The pump of a hydraulic power unit draws its oil through an upright pipe with a strainer at the foot. Once the pump is off, pipe and strainer must lift out through the tank's lid for cleaning. This part carries them and closes the hole.

All sizes are from the pipe's axis. The pipe is steel, 42.4 mm outside with a 3.2 mm wall. The strainer is 86 mm across, and the lid's hole 92 mm. Round the hole, the 10 mm steel lid has four M8 threads, cut right through, on a 120 mm circle. Its front edge is 113 mm away.

The part bears the weight of pipe and strainer, under 3 kg, and the push as the pipe's upper end enters an O-ring in the pump. Zinc dust must not get past it into the oil. We make 20 power units a year.

A flat ring does the job. Its outside diameter is 150 mm, so it covers the 92 mm hole with a land 29 mm wide. The four 9 mm screw holes sit in that land with 9.5 mm of metal over the lid on their inner side and 10.5 mm on the outer. That leaves an unbroken band inside the screws for sealant against the dust. The lid's threads are open to the tank, so the screws are set with sealant too.

The pipe passes through a hole in the ring and is welded in. Ordinary pipe of this size may measure up to 42.9 mm, so a hole of 42.6 mm, close to the nominal size, could be 0.3 mm too small. I make it 43.5 mm, as plate flanges for this pipe have it. The pipe is centred in the hole for welding, and the weld closes the gap. The ring's height on the pipe then fixes how far the pipe enters the pump. With the pump off and four screws out, ring, pipe and strainer come away as one unit.

The load is small. I take 8 mm plate so that the ring stays flat on the lid when the weld round the pipe shrinks. S235 welds well to the pipe. The ring is laser-cut with all its holes, and zinc-plated after welding.

The part in build123d (millimetres):

```python
"""Suction flange."""

from functools import cache
from math import cos, radians, sin
from build123d import *

RIGHT = (1, 0, 0)
UP = (0, 0, 1)
ORIGIN = (0, 0, 0)
FLOOR = Location()
CLEAR = {3: 3.4, 4: 4.5, 5: 5.5, 6: 6.6, 8: 9, 10: 11, 12: 13.5, 16: 17.5}  # clearance holes


def polar(radius, angle, z=0):
    return (radius * cos(radians(angle)), radius * sin(radians(angle)), z)


def bolt_circle(d, count, z=0, start=45):
    return [polar(d / 2, start + 360 * k / count, z) for k in range(count)]


def facing(point, way):
    """A place whose z points along way; its y points up where it can."""
    across = Vector(UP).cross(Vector(way))
    return Plane(point, x_dir=across if across.length > 0.01 else RIGHT, z_dir=way).location


def spots(frame, points, way=UP):
    return [frame * facing(p, way) for p in (points if isinstance(points, list) else [points])]


def boss(d, points, way, length, mode=Mode.ADD):
    with Locations(*spots(FLOOR, points, way)):
        Cylinder(d / 2, length, align=(Align.CENTER, Align.CENTER, Align.MIN), mode=mode)


def drill(d, points, way, depth):
    boss(d, points, way, depth, Mode.SUBTRACT)


def stepped(start, *steps):
    """Cylinders along z, one on the other: (diameter, z where it ends)."""
    for d, end in steps:
        boss(d, (0, 0, start), UP, end - start)
        start = end


SUCTION_SCREWS = bolt_circle(120, 4)


@cache
def make_suction_flange():
    with BuildPart() as piece:
        stepped(0, (150, 8))
        drill(43.5, ORIGIN, UP, 8)  # the pipe may measure up to 42.9
        drill(CLEAR[8], SUCTION_SCREWS, UP, 8)
    return piece.part


result = make_suction_flange()
```
